- Sets the spring load of a slip clutch on a motor shaft, and carries the motor encoder's code wheel.
- Heights are from the deck under the clutch.
- Shaft thread: M16 × 0.75, ending at 8.5.
- It presses on a keyed washer, 23 mm across, top face at 5.6. The spring load is 138 N, up to 194 N when adjusted. The washer takes the clutch's torque.
- Code wheel: 24 mm bore, 32 mm outside, 0.5 thick, top face at 10.8, running true.
- A fixed bearing hub, 21 mm across, comes down to 9 in the middle.
- Room: 34 mm across above 7, roof at 11.5.
- Speed 3,030 rpm.
- The setting is made from the side, before the plate that forms the hub, the room's wall and its roof goes on.
- 4,500 a year.

One turned piece does both jobs, so the code wheel needs no hub of its own. Loads are under 200 N, and 6061 keeps the spinning mass low.

The thread runs from 5.6 to 8.5, nearly four turns. Above it the nut opens to 22 mm, which clears the fixed hub by 0.5 mm all round and below. Its rim rises past the hub to a seat at 10.3 and a pilot of 23.96 mm that centres the code wheel. Thread, seat and pilot can be turned in one chucking, so the wheel runs true.

The outside is 32 mm, as wide as the wheel it backs, with 1 mm left to the wall. Two holes of 2.5 mm in the rim take a hook spanner. Thread-locker keeps the setting; the keyed washer keeps torque off the nut.

CAD program (CadQuery, mm):

```python
"""Small clutch nut."""

import cadquery as cq

REAR = (17, 26, 5)  # the motor shaft's rear bearing: bore, outside, width
DISC_D = 32  # code wheel
STEADY = (12, 18, 4)  # the bearing at the hollow axle's encoder end
NUT_THREAD = REAR[0] - 1
STEADY_HUB = STEADY[1] + 3  # hub round the axle's bearing
FIT = 0.04
STAR_AT = 2.6
STAR_T = 2
CLUTCH_T = 1
SHAFT_TOP = 8.5
NUT_AT = STAR_AT + STAR_T + CLUTCH_T
DISC_TOP = 10.8
DISC_T = 0.5


def clutch_nut():
    """Its rim rises round the axle's bearing, and carries the code wheel on a pilot. Thread-locker keeps it as set; the keyed washer keeps the brake's torque from it."""
    seat, room, pilot = DISC_TOP - DISC_T, STEADY_HUB + 1, STEADY_HUB + 3 - FIT
    nut = (
        cq.Workplane("XY", origin=(0, 0, NUT_AT))
        .circle(DISC_D / 2)
        .extrude(seat - NUT_AT)
        .faces("<Z")
        .edges()
        .chamfer(0.3)
        .faces(">Z")
        .workplane()
        .circle(pilot / 2)
        .extrude(DISC_T)
        .faces(">Z")
        .edges()
        .chamfer(0.15)
        .faces(">Z")
        .workplane()
        .cboreHole(NUT_THREAD, room, DISC_TOP - SHAFT_TOP)
    )

    # hook spanner
    hook = (
        cq.Workplane("YZ", origin=(DISC_D / 2, 0, (NUT_AT + seat) / 2))
        .circle(2.5 / 2)
        .extrude(-2.5)
    )
    return nut.cut(hook).cut(hook.rotate((0, 0, 0), (0, 0, 1), 180))


result = clutch_nut()
```
